In a robot finger, a steel rope bends the fingertip. This piece holds the rope's end at the tip's joint and passes its pull to the tip's bracket. Distances run along the joint's axis from the bracket's flat face.

- It sits on a 3 mm shaft, between that face and a ball bearing's inner ring (3 × 4 mm) at 3.4 mm. It must not rub on the bearing's outer ring.
- Rope: 0.45 mm, its centre on a radius of 7.2 mm, 0.55 mm from the face. A nipple 1.5 mm across and 2 long is swaged on its end.
- A 2 mm steel peg stands 3 mm out of the face, 3.8 mm from the axis, to take the torque.
- The rope's end must be adjustable by 1 mm either way once it is hooked in, from the back of the finger.
- Pull: 35 N. The fork's floor is 9.8 mm from the axis.
- 100 a year.

The rope has to be hooked in slack and then tightened in a space 3.4 mm wide. I turn a 15 mm wheel, 3.2 mm thick, from 7075-T6 and mill the rest. The groove's floor is 14 mm across, which puts the rope's centre at 7 + 0.225 = 7.2 mm. Two more grooves are cut beside it.

The nipple drops into an undercut notch, 1.6 mm wide and 2.1 deep, that leans 35° so that the pull draws it in.

The peg stands in a 3.2 mm hole and so has 0.6 mm on either side. An M2 set screw through the rim bears on the peg and turns the wheel on its shaft. At the rope that gives 0.6 × 7.2 / 3.8 = 1.1 mm either way. Under load the screw presses on the peg with 35 × 7.2 / 3.8 = 66 N.

A collar 3.9 mm across stands 0.17 mm out of the wheel, so only the bearing's inner ring can touch it.

CAD program (CadQuery, mm):

```python
"""Tip wire wheel."""

import cadquery as cq

PLAY = 0.03
DOWEL_D = 2
FORK_RIGHT = 6.4
WHEEL_D = 15
DRUM_X = 3
TIP_WHEEL_W = 3.2
COLLAR_D = 3.9
GROOVE_W = 0.5
GROOVE_D = 14
GROOVES = (0.55, 1.45, 2.35)
NIPPLE_L = 2
NIPPLE_R = 6.8
HOOK_W = 1.6
HOOK_LEAN = 35
WIRE_ENDS = {1: (-45, 100), -1: (265, 5)}  # on the fixed wheel and on the tip, from the back toward the tip: of the wire that bends (1) and the one that stretches (-1)
TIGHTENER_D = 2
TIGHTENER_L = 4
PEG_Z = 3.8
PEG_ROOM = 3.2
END_SHAFT_D = 3


def hook(angle, pull, length):
    """An undercut notch in a wheel's rim for a wire's nipple; the wire pulls toward larger (1) or smaller angles (-1)."""
    return (
        cq.Workplane("XY")
        .center(HOOK_W, 0)
        .slot2D(3 * HOOK_W, HOOK_W)
        .extrude(length)
        .rotate((0, 0, 0), (0, 0, 1), -pull * HOOK_LEAN)
        .translate((NIPPLE_R, 0, 0))
        .rotate((0, 0, 0), (0, 0, 1), angle)
    )


def wheel_rim(width, grooves):
    rim = [(d / 2, z + side * GROOVE_W / 2) for z in grooves for d, side in ((WHEEL_D, -1), (GROOVE_D, -1), (GROOVE_D, 1), (WHEEL_D, 1))]
    return [(WHEEL_D / 2, 0), *rim, (WHEEL_D / 2, width)]


BORE_R = (END_SHAFT_D + PLAY) / 2
COLLAR_END = FORK_RIGHT - DRUM_X - PLAY
PROFILE = [  # (r, z)
    (BORE_R, 0),
    *wheel_rim(TIP_WHEEL_W, GROOVES),
    (COLLAR_D / 2, TIP_WHEEL_W),
    (COLLAR_D / 2, COLLAR_END),
    (BORE_R, COLLAR_END),
]


def make_tip_wire_wheel():
    """Its set screw bears on the peg in the tip's bracket and turns it on the shaft: that draws the rope's end 1 mm either way, and so tensions this rope and the one that stretches the finger."""
    wheel = cq.Workplane("XZ").polyline(PROFILE).close().revolve(360, (0, 0, 0), (0, 1, 0))
    peg_room = cq.Workplane("XY").center(0, PEG_Z).circle(PEG_ROOM / 2).extrude(TIP_WHEEL_W)
    tightener = (
        cq.Workplane("YZ", origin=(DOWEL_D / 2, PEG_Z, TIP_WHEEL_W / 2))
        .circle(TIGHTENER_D / 2)
        .extrude(2 * TIGHTENER_L)
    )
    return wheel.cut(hook(WIRE_ENDS[1][1], 1, NIPPLE_L + 0.1)).cut(peg_room).cut(tightener)


result = make_tip_wire_wheel()
```
